- Holds up a 6.0 kg ballast weight while the vehicle stands on deck or hangs on the crane. Someone in a boat pulls it out with a line before the dive.
- Datum: the vehicle's centre plane; starboard is positive.
- The weight is 100 mm wide, centred, with a 14 mm hole right across it.
- Plastic legs stand on both sides of the weight, from 54 to 89 mm out, with 10.5 mm holes in line.
- The starboard side plate's outer face is at 325. A rubber grommet there grips a 10 mm rod.
- It mustn't slip further in, nor work loose in a swell.
- Salt water and rough handling; two a year.

A plain rod can carry the weight, and a bend at its end can do the rest. I use 10 mm round 316, which fits the grommet and stands the sea. With the weight's 59 N in the middle of the 108 mm between the legs, it bends at 59 × 108/4 over 98 mm³, or 16 MPa. That leaves plenty for jolts on the crane.

The rod runs from 5 mm beyond the port leg out through the side plate. There it turns back on a 15 mm radius, and its end comes to rest on the plate's outer face at 325. That stops it from sliding further in. The same crook is the eye for the pulling line. The grommet's grip keeps the rod from creeping out.

Both ends are chamfered by 1 mm, so that the tip finds the holes in legs and weight.

The part in build123d (millimetres):

```python
"""Keeper. Carries a weight on deck and on the crane. Its crook stops it on the starboard plate, and takes the line that pulls it once the vehicle is afloat."""

from build123d import *

PLATE = 25
INNER = 300
OUTER = INNER + PLATE
RELEASE_W = 108
RELEASE_BAR = 35
KEEPER_D = 10
KEEPER_R = 15
KEEPER_CROOK = 30
KEEPER_TIP = -RELEASE_W / 2 - RELEASE_BAR - 5

bow = OUTER + KEEPER_CROOK
with BuildPart() as rod:
    with BuildLine() as path:
        Line((0, KEEPER_TIP, 0), (0, bow, 0))
        ThreePointArc((0, bow, 0), (0, bow + KEEPER_R, -KEEPER_R), (0, bow, -2 * KEEPER_R))
        Line((0, bow, -2 * KEEPER_R), (0, OUTER, -2 * KEEPER_R))
    with BuildSketch(Plane((0, KEEPER_TIP, 0), z_dir=(0, 1, 0))):
        Circle(KEEPER_D / 2)
    sweep(path=path.line)
    chamfer(rod.edges().filter_by(GeomType.CIRCLE).filter_by(lambda e: e.center().Y < OUTER + 1), 1)

result = rod.part
```
